This link of a welding robot joins a turning hub to a bending wrist, and must come off the hub with the wrist complete. From the hub's face, on the roll axis: a 90 mm spigot 4 mm high, M5 threads at (±10, ±56) and (±56, ±10) mm, a 4 mm dowel at (39, 39), and wires on the axis. The bend axis crosses at 503 mm. On it, units with 58 mm bodies and eight M3 screws on 66 mm seat 46 mm out on either side. Between them a ring 71 mm across, ending 99 mm from the bend axis, swings 135° both ways. Two motors, 40 mm square and 96 mm long, lie crosswise at 233 and 323 mm, facing opposite sides at 46 mm; their plates' M4 screws lie ±8 mm along and ±28 mm across. Covers over motors and belts close both sides at 56 mm, each with seven M3 screws in the rim. On the side that the motor at 233 mm faces, a wire stay takes an M4 screw at 166 mm, 10 mm below the roll axis, and a 5 mm key, lying 31 mm above the bend axis, sets the bend's zero. The load is 59 N, 110 mm beyond the bend axis, and 50 N m of roll. 300 a year.

Loads are small, so weight and casting rule: A356, sand cast on one core, with walls of 5.7 to 9 mm.

The front is a fork. Bent 135°, the ring reaches back (99 + 35.5) × 0.707 = 95 mm, so the slot's root lies 100 mm behind the axis. Its 74 mm width leaves 1.5 mm on each side of the ring. Both 58 mm bores are finished in one stroke, so they share one axis.

The motors are 96 mm long and their seats only 92 mm apart. A 45 mm high window through both sides lets each tail stand out opposite, and also supports the core.

The hub screws must be reached from outside. Four flutes, 42 mm wide with floors 50.5 mm from the axis, let the M5 screws be laid in behind a 12 mm foot. The core is flattened there to keep 6 mm of wall.

The part in CadQuery (millimetres):

```python
"""Forearm. Y runs along the roll axis, with the hub's face at Y = 142; X lies along the bend axis, and Z is up."""

import math
import cadquery as cq

LEAD_IN = 0.5  # chamfer of bores and spigots
DRILL_POINT = 140
STOCK = 3  # on the hub's face; the fork's sides carry 2 to 3, its ledges 2
DRAFT = 0.02


def corners(wide, high):
    return [(i * wide / 2, j * high / 2) for i, j in ((1, 1), (-1, 1), (-1, -1), (1, -1))]


FOREARM_L = 645
GEAR_BODY, GEAR_CIRCLE, GEAR_SCREWS = 58, 66, 8
BEND_SPAN = 180
TWIST_SPAN = 270
PLATE_SCREWS = corners(16, 56)
HUB_Y, HUB_R, HUB_SPIGOT = 142, 66, 90
HUB_SCREWS = corners(20, 112) + corners(112, 20)
HUB_SCREW_DEPTH = 12
HUB_DOWEL = (55 * math.cos(math.radians(45)), 55 * math.sin(math.radians(45)))
FORK_X, FORK_R, FORK_BACK, FORK_H, FORK_GAP, FORK_ROOT = 56, 45.5, 292, 47, 37, 545
FORK_RIM = 8
LEDGE_X = 46
FOREARM_CONE = [(65, 139), (61, 186), (58, 192), (55, 232), (52, 238), (49, 290), (42, 330)]
FLUTE_W, FLUTE_FLOOR, FLUTE_END = 42, 50.5, 274  # four flutes, in which the forearm's screws are reached from outside
MOTOR_WINDOW, CORE_HOLE, BULKHEAD = (322, 500, -22.5, 22.5), 56, 8
SIDE_SCREWS = [(y, s * (FORK_H - (FORK_H - FORK_R) * (y - FORK_BACK) / (FOREARM_L - FORK_BACK) - FORK_RIM / 2)) for s in (1, -1) for y in (330, 470, 610)] + [(FOREARM_L + FORK_R - FORK_RIM / 2, 0)]
TINES = ((-1, BEND_SPAN), (1, TWIST_SPAN))
BEND_MARK_Z = 31  # the notches of fork and wrist body have one floor


def fork(inset, start, end):
    """The forearm's front part from the side, extruded between two levels of X."""
    r, h, back = FORK_R - inset, FORK_H - inset, FORK_BACK + inset
    lean = math.atan2(FORK_H - FORK_R, FOREARM_L - FORK_BACK)
    y, z = FOREARM_L + r * math.sin(lean), r * math.cos(lean)
    return (
        cq.Workplane("YZ", origin=(start, 0, 0))
        .moveTo(y, z)
        .lineTo(back + 1, h)
        .lineTo(back, 0)
        .lineTo(back + 1, -h)
        .lineTo(y, -z)
        .threePointArc((FOREARM_L + r, 0), (y, z))
        .close()
        .extrude(end - start)
        .edges("|X")
        .edges(">>Y[1]")
        .fillet(32 - inset)
    )


def cutter(profile):
    """Revolves (radius, level) points about Z."""
    return cq.Workplane("XZ").polyline(profile).close().revolve(360, (0, 0, 0), (0, 1, 0)).val()


def bore(d, depth):
    """A bore with a lead-in."""
    r = d / 2
    return cutter([(0, 0), (r + LEAD_IN, 0), (r, -LEAD_IN), (r, -depth), (0, -depth)])


def blind(d, depth, pilot, deep):
    """A tapped or reamed hole with the drill that goes before it."""
    tip = deep + pilot / 2 / math.tan(math.radians(DRILL_POINT / 2))
    return cutter([(0, 0), (d / 2, 0), (d / 2, -depth), (pilot / 2, -depth), (pilot / 2, -deep), (0, -tip)])


def placed(tool, plane, spots):
    return cq.Workplane(plane).pushPoints(spots).eachpoint(lambda loc: tool.moved(loc), True)


# blank
side = FORK_X + 2
blank = fork(0, -side - 2, side + 2).intersect(
    cq.Workplane("XZ", origin=(0, 200, 0))
    .polyline([(side + 1, 0), (side, 55), (-side, 55), (-side - 1, 0), (-side, -55), (side, -55)])
    .close()
    .extrude(-500)
)
gap = [
    cq.Sketch()
    .rect(2 * (FORK_GAP + DRAFT * abs(z)), 740 - FORK_ROOT + 2 * DRAFT * abs(z))
    .vertices()
    .fillet(8)
    .moved(cq.Location(cq.Vector(0, 0, z)))
    for z in (-55, 0, 55)
]
blank = blank.cut(
    cq.Workplane("XY", origin=(0, (FORK_ROOT + 740) / 2, 0)).placeSketch(*gap).loft(ruled=True)
)
blank = blank.union(
    cq.Workplane("XY")
    .polyline([(0, FOREARM_CONE[0][1]), *FOREARM_CONE, (0, FOREARM_CONE[-1][1])])
    .close()
    .revolve(360, (0, 0, 0), (0, 1, 0))
)

# core
start = HUB_Y - STOCK
core_profile = (
    cq.Sketch()
    .polygon([(0, start), (42, start), (42, 160), (55, 172), (46, 238), (42, 284), (35, 304), (35, 324), (0, 324), (0, start)])
    .vertices(cq.NearestToPointSelector((42, 160, 0)))
    .fillet(3)
    .reset()
    .vertices(cq.NearestToPointSelector((55, 172, 0)))
    .fillet(5)
    .reset()
)
core_width = 2 * FLUTE_FLOOR - 12
core = (
    cq.Workplane("XY")
    .placeSketch(core_profile)
    .revolve(360, (0, 0, 0), (0, 1, 0))
    .intersect(
        cq.Workplane("XZ", origin=(0, start, 0)).rect(core_width, core_width).extrude(start - FORK_ROOT)
    )
)
core = core.union(
    fork(FORK_RIM, -FORK_GAP - 1, FORK_GAP + 1).intersect(
        cq.Workplane("YZ")
        .center((FORK_ROOT - BULKHEAD) / 2, 0)
        .rect(FORK_ROOT - BULKHEAD, 100)
        .extrude(FORK_X, both=True)
    )
)
y0, y1, z0, z1 = MOTOR_WINDOW
core = core.union(
    cq.Workplane("YZ")
    .center((y0 + y1) / 2, (z0 + z1) / 2)
    .rect(y1 - y0, z1 - z0)
    .extrude(FORK_X, both=True)
    .edges("|X")
    .fillet(6)
)
for s in (1, -1):
    core = core.union(fork(FORK_RIM + 2, s * (LEDGE_X + 2), s * (FORK_X + 4)))
core = core.union(
    cq.Workplane("XZ", origin=(0, FORK_ROOT - 2 * BULKHEAD, 0))
    .circle(CORE_HOLE / 2)
    .extrude(-2 * BULKHEAD - 1)
)

forearm = blank.cut(core)

# hub's face
forearm = forearm.cut(cq.Workplane("XZ", origin=(0, start, 0)).circle(75).extrude(-STOCK))
hub = cq.Plane(origin=(0, HUB_Y, 0), xDir=(1, 0, 0), normal=(0, -1, 0))
forearm = (
    forearm.cut(placed(bore(HUB_SPIGOT, 5), hub, [(0, 0)]))
    .cut(cq.Workplane(hub).pushPoints(HUB_SCREWS).circle(5.5 / 2).extrude(-HUB_SCREW_DEPTH))
    .cut(placed(blind(4, 5.5, 3.8, 7), hub, [HUB_DOWEL]))
)

# stay's tapped hole, and the zero mark: a 5 mm key enters the notches on both sides of the seam
forearm = forearm.cut(
    cq.Workplane("YZ", origin=(LEDGE_X, 0, 0)).center(308, -10).circle(2).extrude(-9)
).cut(
    cq.Workplane("XY", origin=(FORK_GAP, FOREARM_L, FORK_R))
    .slot2D(6 + 5, 5)
    .extrude(BEND_MARK_Z - FORK_R)
)

flute_start = HUB_Y + HUB_SCREW_DEPTH
flute_mid, flute_l = (flute_start + FLUTE_END) / 2, FLUTE_END - flute_start
for s, span in TINES:
    # flutes
    forearm = forearm.cut(
        cq.Workplane("YZ", origin=(s * FLUTE_FLOOR, flute_mid, 0))
        .rect(flute_l, FLUTE_W)
        .extrude(s * (HUB_R - FLUTE_FLOOR))
        .edges("|X")
        .fillet(6)
    ).cut(
        cq.Workplane("XY", origin=(0, flute_mid, s * FLUTE_FLOOR))
        .rect(FLUTE_W, flute_l)
        .extrude(s * (HUB_R - FLUTE_FLOOR))
        .edges("|Z")
        .fillet(6)
    )

    # the fork's sides and ledges
    forearm = forearm.cut(fork(-4, s * FORK_X, s * (FORK_X + 5)))
    forearm = forearm.cut(fork(FORK_RIM, s * LEDGE_X, s * FORK_X))

    # holes
    face = cq.Plane(origin=(s * FORK_X, 0, 0), xDir=(0, 1, 0), normal=(s, 0, 0))
    ledge = cq.Plane(origin=(s * LEDGE_X, 0, 0), xDir=(0, 1, 0), normal=(s, 0, 0))
    forearm = (
        forearm.cut(placed(blind(3, 8, 2.5, 9.5), face, SIDE_SCREWS))
        .cut(placed(bore(GEAR_BODY, 10), ledge, [(FOREARM_L, 0)]))
        .cut(
            cq.Workplane(ledge)
            .center(FOREARM_L, 0)
            .polarArray(GEAR_CIRCLE / 2, 180 / GEAR_SCREWS, 360, GEAR_SCREWS)
            .circle(1.5)
            .extrude(FORK_GAP - LEDGE_X)
        )
        .cut(
            cq.Workplane(ledge)
            .center(FOREARM_L - span, 0)
            .pushPoints(PLATE_SCREWS)
            .circle(2)
            .extrude(FORK_GAP + 1 - LEDGE_X)
        )
    )

result = forearm
```
